This rail edges the left side of a cold frame's lid and carries the pivot of the stay that props it. 60,000 a year.

Datum: hinge axis and the lid's middle plane. The lid's front and rear rails leave a space from 17 to 594 mm. Each has a 0.85 mm tongue that reaches 8 mm under your rail, with its top face 3 mm below the middle plane. A 2.9 × 6.5 mm tapping screw comes up through each tongue, at 21 and 590 mm, 493.7 mm from the lid's centreline.

The glazing is 3.8 mm twin-wall polycarbonate. Its edge lies 490.3 mm from the centreline, grows by 0.8 mm, and must not touch the screws. The rail's outer face must stand at 498.5 mm, so that the stay meets its catch on the wall.

The stay turns against the outer face on a rivet with a 3 mm tail, 262 mm from the hinge and 0.5 mm above the middle plane. A gust pulls it with about 37 N. Outdoors all year.

The two screws and the rivet need more metal than the glazing does, so the section is thick only where they hold. It is extruded in 6063 aluminium, anodised and sawn to 577 mm.

The web is 1.2 mm for the rivet, with a 3.1 mm hole. The lower leg is 0.85 mm, but has a 1.7 mm pad from 2.6 to 7 mm behind the outer face. There the 2.9 mm screws cut into 2.3 mm holes, with about one and a half turns of thread. The pad's inner edge also stops the sheet sideways before it reaches them, and leaves it 1.2 mm to grow.

The screws' tips end 2.65 mm above the middle plane. The top leg's outer face is therefore at 4 mm, which leaves 0.5 mm over the tips.

The legs are 15 mm deep, so the sheet still sits 6.8 mm inside. Barbs at their tips pinch it.

CAD program (CadQuery, mm):

```python
"""Left lid side rail.

x points up from the lid's middle plane, and y inward from the rail's outer face.
z points to the hinge, from the rail's mid-length, which lies 305.5 mm from the hinge axis.
"""

import cadquery as cq

SHEET = 3.8
RAIL_W = 6
RAIL_H = 13
T = 0.85                                    # wall
PINCH, ENTRY = 3.3, 4.8                     # between the free barbs, and at the flared mouth
LEAN, LAND, BARB, FLARE = 4, 3.2, 0.25, 1.3         # from a leg's tip: it leans in, lies on the sheet, bites it, and flares at 30 degrees
EDGE_R = 0.8
ROOT_R = 0.3
PLAY = 0.3
PORT_D = 2.3
HINGE_R = 3.25
HOOD_T = 1.3
SOCKET_R = HINGE_R + PLAY
HOOD_R = SOCKET_R + HOOD_T
HOOD_BACK = HOOD_R - T                      # from the hinge to the channel of the lid's rear rail
LID_LEN, LID_SIDE_H = 607, 15
LID_SIDE_FROM, LID_SIDE_TO = HOOD_BACK + RAIL_H, LID_LEN - RAIL_H        # the side rails butt on the long rails' lips
LID_SIDE_LEN = LID_SIDE_TO - LID_SIDE_FROM
TONGUE = 8                                  # the long rails reach under the side rails and are screwed to them
PIVOT_WALL, ROOF = 1.2, 4                   # web of the side rails, and their top, which clears the screws' tips
PAD_FROM, PAD_TO, PAD_T = 2.6, 7, 1.7       # their lower leg is thicker where the screws hold, and stops the sheet there
CORNER_SCREWS = (LID_SIDE_FROM + TONGUE / 2, LID_SIDE_TO - TONGUE / 2)
PIVOT, PIVOT_RISE = 262, (ROOF - RAIL_W / 2) / 2            # in the middle of the side rail's web
TAIL_D = 3
TAIL_PLAY = 0.1


def lip(depth):
    """The inner face of a leg's end. It is drawn free, with the barb in the sheet that spreads it."""
    barb = depth - FLARE - BARB
    return [(ENTRY / 2, depth), (PINCH / 2, depth - FLARE), (PINCH / 2, barb), (SHEET / 2, barb), (SHEET / 2, depth - LAND)]


def leg(depth=RAIL_H):
    out, waist = RAIL_W / 2, SHEET / 2 + T
    return [(out, 0), (out, depth - LEAN), (waist, depth - LAND), (waist, depth - FLARE), (out, depth - FLARE / 2), (out, depth),
            *lip(depth), (out - T, depth - LEAN)]


def opposite(points):
    return [(-x, y) for x, y in reversed(points)]


def lid_side_outline():
    """The web carries the stay's rivet; the corner screws hold in a pad on the lower leg."""
    floor, pad = RAIL_W / 2 - T, RAIL_W / 2 - PAD_T
    step = [(floor, PAD_TO), (pad, PAD_TO), (pad, PAD_FROM), (floor, PAD_FROM)]
    lower = [*leg(LID_SIDE_H), *step, (floor, PIVOT_WALL)]
    upper = [(ROOF, 0), (ROOF, LID_SIDE_H), *lip(LID_SIDE_H)[:-2], (ROOF - T, LID_SIDE_H - FLARE - T), (ROOF - T, PIVOT_WALL)]
    return [*opposite(lower), *upper]


middle = LID_SIDE_FROM + LID_SIDE_LEN / 2

rail = (
    cq.Workplane("XY")
    .polyline(lid_side_outline())
    .close()
    .extrude(LID_SIDE_LEN / 2, both=True)
)

# the legs' tips, the roots at the web and the pad's corners
rail = rail.edges("|Z").edges(">>Y or >>Y[1] or >>Y[2] or >>Y[3]").fillet(ROOT_R)
# the outer corners of the web
rail = rail.edges("|Z").edges("<Y").fillet(EDGE_R)

pivot_hole = (
    cq.Workplane("XZ", origin=(PIVOT_RISE, 0, middle - PIVOT))
    .circle((TAIL_D + TAIL_PLAY) / 2)
    .extrude(-2 * PIVOT_WALL)
)
corner_holes = (
    cq.Workplane("YZ", origin=(-RAIL_W / 2, 0, 0))
    .pushPoints([((PAD_FROM + PAD_TO) / 2, middle - s) for s in CORNER_SCREWS])
    .circle(PORT_D / 2)
    .extrude(PAD_T + T)
)

result = rail.cut(pivot_hole).cut(corner_holes)
```
